Two of these hold a 9.3 kg battery down on the chassis plate of an indoor robot, so 120 a year are needed. The battery is 170 mm wide and 114 high, slides out lengthwise for changing, and is pressed by a 150 x 40 mm foam pad, 6 mm thick, that should be squeezed to 4. The plate has M5 threads 100 mm either side of the battery's centre line, in pairs 20 mm apart along the battery. A deck lies 122 mm above the plate, and beside the front part moving wheel parts begin 117 mm from the centre line. On the front one, an 8 mm bundle of motor leads must be tied to each side, 62 mm above the plate, by a cable tie whose screw sits 10 mm lower. The worst load comes when the robot is turned over for service: the two parts then carry the battery's 91.2 N. Its middle is 42 mm from the rear part and 113 mm from the front one, so the rear one takes 113/155 of that, 66.5 N.

A hat-shaped strip does this with four bends. It is 2 mm S235 steel, 40 mm wide like the foam pad, laser-cut, bent and zinc-plated.

The underside of the bridge is 118 mm above the plate: 114 of battery and 4 of squeezed foam. Its top is at 120 and clears the deck by 2 mm. The legs stand 1 mm off the battery on each side, so they don't rub when the pack slides out. The feet end 108 mm from the centre line, short of the wheel parts.

With the rear strap's 66.5 N at mid-span, the bridge sees 66.5 x 172/4 = 2,860 Nmm. Over a section modulus of 27 mm³ that is 106 MPa, well under the steel's 235.

Each foot has two 5.5 mm holes. An M3 thread in each leg, 52 mm up, takes a screw-on cable tie, so the leads need no extra bracket. The rear strap has the same threads, unused, so that both are one part.

The model, in build123d:

```python
"""Battery strap."""

import math
from functools import cache
from build123d import *

CHASSIS_Z = 69
CHASSIS_T = 6
CHASSIS_TOP = CHASSIS_Z + CHASSIS_T
BATTERY_SIZE = (170, 276, 114)
SHEET = 2
FOAM_T, FOAM_SQUEEZE = 6, 2
STRAP_W = 40
STRAP_END = 108
STRAP_HOLE = 100
STRAP_SCREWS = (-10, 10)
STRAP_TIE_Z = 127
CLEAR = {2: 2.4, 2.5: 2.9, 3: 3.4, 4: 4.5, 5: 5.5, 6: 6.6, 8: 9}
CUT, SIDES, HERE = Mode.SUBTRACT, (1, -1), [(0, 0)]
FRONT = Rot(90, 0, 0)


def level(points, z=0, turn=Location()):
    return [Pos(x, y, z) * turn for x, y in points]


def rod(d, z0, z1, places=HERE, mode=Mode.ADD):
    with Locations(*[(p if isinstance(p, Location) else Pos(*p)) * Pos(0, 0, (z0 + z1) / 2) for p in places]):
        Cylinder(d / 2, abs(z1 - z0), mode=mode)


def drill(d, places, depth):
    rod(d, -depth, 0, places, CUT)


def bent(line, width, t=SHEET):
    """A strip along y whose middle follows `line` in xz; inside radius t, corners R2."""
    p = [Vector(x, z) for x, z in line]
    ways = [(b - a).normalized() for a, b in zip(p, p[1:])]
    normals = [Vector(-w.Y, w.X) for w in ways]
    mitres = [normals[0], *(a + b for a, b in zip(normals, normals[1:])), normals[-1]]
    with BuildSketch() as side:
        Polygon(*[q + m * (t / 2) for q, m in zip(p, mitres)], *[q - m * (t / 2) for q, m in zip(p, mitres)][::-1], align=None)
        for q, m, a, b in zip(p[1:], mitres[1:], ways, ways[1:]):
            inward = m * math.copysign(t / 2, a.cross(b).Z)
            fillet(side.vertices().sort_by_distance(q + inward)[0], t)
            fillet(side.vertices().sort_by_distance(q - inward)[0], 2 * t)
    strip = extrude(side.sketch, width / 2, both=True, mode=Mode.PRIVATE)
    tips = [e for e in strip.edges() if min((e.center() - q - Vector(0, 0, s * width / 2)).length for q in (p[0], p[-1]) for s in SIDES) < 0.01]
    add(strip.fillet(2, tips).moved(FRONT))


def hat(end, leg, flange_z, web_z):
    return [(-end, flange_z), (-leg, flange_z), (-leg, web_z), (leg, web_z), (leg, flange_z), (end, flange_z)]


STRAP_TIES = [Location(Plane((s * (BATTERY_SIZE[0] / 2 + 1.5 * SHEET), 0, STRAP_TIE_Z - CHASSIS_TOP), (0, 0, 1), (s, 0, 0))) for s in SIDES]  # on a strap's legs
STRAP_Z = CHASSIS_TOP + BATTERY_SIZE[2] + FOAM_T - FOAM_SQUEEZE
STRAP_LINE = hat(STRAP_END, BATTERY_SIZE[0] / 2 + SHEET, SHEET / 2, STRAP_Z - CHASSIS_TOP + SHEET / 2)


@cache
def make_battery_strap():
    with BuildPart() as strap:
        bent(STRAP_LINE, STRAP_W)
        drill(CLEAR[5], level([(s * STRAP_HOLE, y) for s in SIDES for y in STRAP_SCREWS], SHEET), SHEET)
        drill(3, STRAP_TIES, SHEET)
    return strap.part


result = make_battery_strap()
```
